The case holds a vacuum switch's electronics; it is closed and calibrated before it goes on an ejector's back. Datum: lower edge of its front face, mid-thickness; x rearward, y across toward the lid, z up, in mm.

- Adapter in front, 16 x 70: 2.2 x 9.5 tapping screws at y -4.2, z 12 and 53.5, needing 6 of thread; vacuum arrives at y -4, z 45.5 inside a 4 x 1 O-ring
- Circuit board: x 2 to 21.5, z 8 to 67.5, underside at y 0.3; 2.2 holes at x 16, z 12 and 53.5
- Sensor under the board at x 8.4, z 45.5: 3 mm nozzle ending at y -4.7, with a 3 x 1 O-ring
- Top: trimmers at x 6.7 and 14.7, y -3; cable grommet, 4.6 neck, at x 6, y 3.3; lamp window on the bevelled rear corner
- Lid on the +y side: hooks 4.4 wide at z 22 and 40
- Pressure -0.1 to 0.25 MPa; 5 to 50 °C; 30,000 yearly

The switch is calibrated as a closed unit and then screwed on, so the screws must be reachable with the lid shut. Two 4.9 mm tunnels run in from the rear for them. They end 3.5 mm from the front face, which leaves 6 mm of each 9.5 mm screw for the adapter. The ribs round the tunnels also carry the board, and 2 mm pegs on them locate it.

The case is moulded in PC-ABS with 1.5 mm walls. One side is open for the board and has a rebate for the lid; slots in the front and rear walls take the lid's hooks.

Vacuum reaches the sensor through a 1.3 mm hole at y -5.3. There it still lies inside the adapter's O-ring and opens beneath the nozzle's tip. The nozzle plugs into a 4.6 mm socket, where 0.8 mm is left for the 1 mm ring. This seal is radial, so it holds even if the board shifts slightly outward.

Holes of 3.8 mm give a screwdriver access to the trimmers.

The model, in FreeCAD:

```python
"""Switch case."""

import FreeCAD as App
import Part
from FreeCAD import Vector
from math import radians, tan

THICK = 16
BODY_H = 70
SWITCH_L = 23.5
SIDE = THICK / 2
EDGE = 0.4
DRAFT = 0.5  # on the mouldings' sides
PANEL_T = 1.2
HOOK_W = 4.4
CASE_WALL, LAMP_L, LAMP_H = 1.5, 5.8, 5
TRIMMERS, TRIMMER_D = [(6.7, -3), (14.7, -3)], 3.8
CABLE_AT = (6, 3.3)
GROMMET_NECK = 4.6
SENSE_HOLE_Y = -5.3
SENSE_HOLE_D = 1.3
SENSOR_X = 8.4
SENSOR_Z = 45.5
SWITCH_SCREWS, SWITCH_GRIP, RIB_W = [(-4.2, 12), (-4.2, 53.5)], 3.5, 6.6
BOARD_Y = 0.3
PEG_X = 16
LID_HOOKS = (22, 40)
LID_CATCH = 2.65


def drafted(length):
    """How far a drafted side leans in over a length."""
    return length * tan(radians(DRAFT))


def closed(points):
    return Part.makePolygon(points + points[:1])


def prism(points, way):
    return Part.Face(closed(points)).extrude(way)


def boss(start, way, d, taper=False):
    """A round boss or bore from start along way; with a taper it narrows toward its end."""
    if taper:
        return Part.makeCone(d / 2, d / 2 - drafted(way.Length), way.Length, start, way)
    return Part.makeCylinder(d / 2, way.Length, start, way)


def ridge(x0, x1, z, width, top):
    """A ridge along x on the case's floor, with drafted sides."""
    foot = width / 2
    tip = foot - drafted(top - floor)
    corners = [(floor, z - foot), (floor, z + foot), (top, z + tip), (top, z - tip)]
    return prism([Vector(x0, y, v) for y, v in corners], Vector(x1 - x0, 0, 0))


def round_end(x, z, width, top, side):
    """The drafted half-round end of a ridge, toward +x or -x."""
    foot = width / 2
    tip = foot - drafted(top - floor)
    corners = [(floor, z), (floor, z + foot), (top, z + tip), (top, z)]
    half = Part.Face(closed([Vector(x, y, v) for y, v in corners]))
    return half.revolve(Vector(x, 0, z), Vector(0, side, 0), 180)


def case_outline(inset, y):
    """The switch from the side, with the corner that the lamp window takes."""
    x0, x1, z0, z1, slack = inset, SWITCH_L - inset, inset, BODY_H - inset, 0.6 * inset
    corners = [(x0, z0), (x1, z0), (x1, z1 - LAMP_H + slack), (x1 - LAMP_L + slack, z1), (x0, z1)]
    return [Vector(x, y, z) for x, z in corners]


def shrunk(points, by):
    """A convex outline with each side moved in."""
    moved = []
    for i, point in enumerate(points):
        a = (point - points[i - 1]).normalize()
        b = (points[(i + 1) % len(points)] - point).normalize()
        moved.append(point + (b - a) * (by / a.cross(b).Length))
    return moved


floor, socket_top = CASE_WALL - SIDE, BOARD_Y - 3.2

case = prism(case_outline(0, -SIDE), Vector(0, THICK, 0))
rim = [e for e in case.Edges if e.Length > 10 and e.BoundBox.YMax < -SIDE + 0.01]
case = case.makeChamfer(EDGE, rim)

case = case.cut(prism([Vector(0, SIDE, 0), Vector(0, -SIDE, 0), Vector(0, -SIDE, drafted(THICK))],
                      Vector(SWITCH_L, 0, 0)))
case = case.cut(prism(case_outline(0.9, SIDE), Vector(0, -PANEL_T, 0)))  # the lid's rebate

depth = SIDE - PANEL_T - floor
mouth = case_outline(CASE_WALL, SIDE - PANEL_T)
bottom = [p - Vector(0, depth, 0) for p in shrunk(mouth, drafted(depth))]
case = case.cut(Part.makeLoft([closed(mouth), closed(bottom)], True, True))

added = []
for _, z in SWITCH_SCREWS:  # screw tunnels, which carry the board
    added.append(ridge(1, SWITCH_L - 1, z, RIB_W, BOARD_Y))
    added.append(boss(Vector(PEG_X, BOARD_Y, z), Vector(0, 2, 0), 2))
# the sensor's socket
added.append(ridge(3.9, SENSOR_X, SENSOR_Z, 6.8, socket_top))
added.append(round_end(SENSOR_X, SENSOR_Z, 6.8, socket_top, 1))
added.append(round_end(3.9, SENSOR_Z, 6.8, socket_top, -1))
case = case.multiFuse(added).removeSplitter()

cuts = []
for y, z in SWITCH_SCREWS:
    cuts.append(boss(Vector(0, y, z), Vector(SWITCH_GRIP, 0, 0), 2.5))
    cuts.append(boss(Vector(SWITCH_L, y, z), Vector(SWITCH_GRIP - SWITCH_L, 0, 0), 4.9, True))
sensor = Vector(SENSOR_X, socket_top, SENSOR_Z)
cuts.append(boss(sensor, Vector(0, floor - socket_top, 0), 3.3, True))
cuts.append(boss(sensor, Vector(0, -1.3, 0), 4.6))
cuts.append(boss(Vector(0, SENSE_HOLE_Y, SENSOR_Z), Vector(SENSOR_X, 0, 0), SENSE_HOLE_D))
for x, y in TRIMMERS:
    cuts.append(boss(Vector(x, y, BODY_H), Vector(0, 0, -2), TRIMMER_D))
cuts.append(boss(Vector(*CABLE_AT, BODY_H), Vector(0, 0, -2), GROMMET_NECK))
cuts.append(Part.makeBox(2.6, 5, LAMP_H + 0.5,
                         Vector(SWITCH_L - 3.3 - 1.3, -5, BODY_H - LAMP_H - 0.5)))  # lets the lamp's light out
for z in LID_HOOKS:
    for x in (0, SWITCH_L - 2):
        cuts.append(Part.makeBox(2, 1.8, HOOK_W + 0.6, Vector(x, LID_CATCH - 1.8, z - (HOOK_W + 0.6) / 2)))
for tool in cuts:
    case = case.cut(tool)

result = case.removeSplitter()
Part.show(result)
```
